- A contact pin that ends a 10 mm² stranded copper wire in a busbar trunking joint.
- Datum: the pin's tip.
- Mating contact: two sprung jaws 3.6 mm apart, to be opened to 4 mm. They bear between 5.5 and 10 mm from the tip.
- Plastic carrier: a 4.2 mm hole that opens in a 90° funnel to 7.3 mm, 20.5 mm from the tip.
- Behind that, two plastic latches with their ends 21.7 mm from the tip and 6.3 mm apart. The pin is drawn in from behind through a 7.8 mm hole and must spread and pass them.
- Current 40 A continuous, 0.94 kA for 1 s. Plugging pushes it back with about 19 N.
- Quantity: 160,000 a year.

At 160,000 a year, a round copper pin with a collar is work for a cold header: no chips, and a shape built up in a few blows. That rules out undercuts and deep hollows.

The shank is 4 mm, or 12.6 mm², so 40 A is 3.2 A/mm². Its nose tapers from 3 mm over the first 4 mm. The tip therefore enters jaws 3.6 mm apart freely, and the full diameter is reached before the place where they bear.

A 45° cone grows to a 7.3 mm collar at 20.5 mm. The cone centres the pin in the funnel; the collar's flat back, 1 mm further on, rests against the latches and takes the 19 N.

The crimp barrel is 6.2 mm outside, so it lies between the latches. Its bore is 4.5 mm wide and 10 mm deep, only 2.2 diameters, and leaves 14 mm² of copper round the wire. Tin keeps the contact face from oxidising.

CAD program (CadQuery, mm):

```python
"""Conductor stub."""

import cadquery as cq

STUB_TIP_X = 21
STUB_TIP_D = 3
STUB_NOSE = 4
STUB_D = 4
STUB_COLLAR_D, STUB_COLLAR_T, BARREL_D, BARREL_L, BARREL_BORE, BARREL_DEPTH = 7.3, 1, 6.2, 12.5, 4.5, 10
CARRIER_FLOOR = 2.5
SLOT_L = 39
COLLAR_X = SLOT_L + CARRIER_FLOOR


def stub_profile():
    """Radius and height, from the tip: nose, shank, the collar with its cone, and the crimp barrel."""
    collar = COLLAR_X - STUB_TIP_X
    top = collar + BARREL_L
    return [(0, 0), (STUB_TIP_D / 2, 0), (STUB_D / 2, STUB_NOSE), (STUB_D / 2, collar - (STUB_COLLAR_D - STUB_D) / 2),
            (STUB_COLLAR_D / 2, collar), (STUB_COLLAR_D / 2, collar + STUB_COLLAR_T), (BARREL_D / 2, collar + STUB_COLLAR_T),
            (BARREL_D / 2, top), (BARREL_BORE / 2, top), (BARREL_BORE / 2, top - BARREL_DEPTH), (0, top - BARREL_DEPTH)]


result = cq.Workplane("XZ").polyline(stub_profile()).close().revolve(360, (0, 0), (0, 1))
```
